This part is the rail of a hopping toy: a 129 g body slides up and down it through a sleeve whose opening narrows to 18.4 x 3.5 mm, between two 3 mm side plates 41.5 mm apart. Heights count from the foot pivot: the plates have slots of 3.2 x 16.7 mm centred at 86 mm; two cams, 13.2 to 19.2 mm from the middle, push up on an edge at 76 mm with about 7 N between them; and the sleeve strikes the same edge, 9.4 to 12.5 mm from the middle, at every hop. The sleeve is 56.7 mm long with its skids, and between its stops it runs from 76 mm at the top to −15.5 mm at the bottom; each hop throws the body up 23 mm. An M5 screw near 108 mm anchors the body's spring and needs at least two heights for different pulls, and a rubber ring of 1.5 mm cord at −17 mm ties the foot of the rail to a brace; the maker builds 50,000 toys a year, for children to assemble without glue.

The sleeve's opening calls for a stem of 18 x 3 mm, so the whole rail is laser-cut from 3 mm plywood in one piece. The stem runs from −22 to 115 mm, which keeps the sleeve on it over the full stroke.

Cross arms 20 mm deep reach out to the plates. Their straight lower edge at 76 mm is both the cams' track and the body's top stop. Stress from the cams is low: half of 7 N, 7 mm out from the stem, on a section 3 mm thick and 20 mm deep gives about 0.1 MPa. The sleeve's blow is far harder. The spring, less the body's weight, gives about 4 N over the 23 mm hop, or 0.09 J; if a hand holds the frame down and the body stops within 0.5 mm, which is an assumption, that takes about 180 N; a free frame is carried up with the body and takes a softer blow. Half of the 180 N, 2 mm out from the stem, bends each arm with only about 1 MPa, but on two contacts of 3.1 x 3 mm it presses the edge with about 10 MPa, so a long run of hops must show that the edge does not dent. The depth serves the 16.5 mm tabs, which keep the frame square.

The tabs pass the plates and have notches for rubber rings on the outside. Two more notches at −17 mm hold the ring at the stem's foot. Three 5.2 mm holes, 8.5 mm apart from 108.5 mm down, give the spring three pulls.

The model, in build123d:

```python
"""Spine."""

from build123d import *

PLY = 3
M5_HOLE = 5.2
GAP = 41.5
INNER = GAP / 2
TAB_L, TAB_R, NECK, CORD = 9, 2.5, 14.5, 1.5
NOTCH = CORD + 0.3
STEM = 18
SPINE_TOP = 115
SPINE_BOTTOM = -22
CROSS_Z, CROSS_H, CROSS_TAB = 86, 20, 16.5
CROSS_BOTTOM = CROSS_Z - CROSS_H / 2  # the cams bear on this edge
ANCHOR_Z, ANCHOR_PITCH, ANCHORS = 108.5, 8.5, 3
STEM_RING_Z = -17


def rounded(corners):
    """A face from corners (u, v, radius)."""
    with BuildSketch() as face:
        Polygon(*[corner[:2] for corner in corners], align=None)
        for u, v, radius in corners:
            if radius:
                fillet(face.vertices().sort_by_distance((u, v, 0))[0], radius)
    return face.sketch


def both_sides(half):
    """Corners of the right half, and their mirror images."""
    return half + [(-u, v, radius) for u, v, radius in reversed(half)]


def ring_notch(side):
    """The round-bottomed notch that a rubber ring lies in, on the +v or -v edge of a neck."""
    with BuildSketch() as notch:
        with Locations((0, side * (NECK / 2 + NOTCH))):
            SlotOverall(2 * NOTCH, NOTCH, rotation=90)
    return notch.sketch


def tab(width):
    """A tab along +u that passes one plate and takes a ring behind it."""
    with BuildSketch() as face:
        add(rounded([(0, -width / 2, 0), (TAB_L, -width / 2, TAB_R), (TAB_L, width / 2, TAB_R), (0, width / 2, 0)]))
        with Locations((PLY + NOTCH / 2, 0)):
            add([ring_notch(1), ring_notch(-1)], mode=Mode.SUBTRACT)
    return face.sketch


cross_top = CROSS_BOTTOM + CROSS_H
with BuildPart() as spine:
    with BuildSketch():
        add(rounded(both_sides([
            (STEM / 2, SPINE_BOTTOM, 3), (STEM / 2, CROSS_BOTTOM, 0), (INNER, CROSS_BOTTOM, 0),
            (INNER, cross_top, 0), (STEM / 2, cross_top, 0), (STEM / 2, SPINE_TOP, 1)])))
        with Locations((0, CROSS_Z)):
            with PolarLocations(INNER, 2):
                add(tab(CROSS_TAB))
        with Locations((0, STEM_RING_Z)):
            add([ring_notch(1), ring_notch(-1)], rotation=90, mode=Mode.SUBTRACT)
        # The anchor bolt goes in any of the three holes, which set the spring's preload
        with Locations([(0, ANCHOR_Z - k * ANCHOR_PITCH) for k in range(ANCHORS)]):
            Circle(M5_HOLE / 2, mode=Mode.SUBTRACT)
    extrude(amount=PLY)

result = spine.part
```
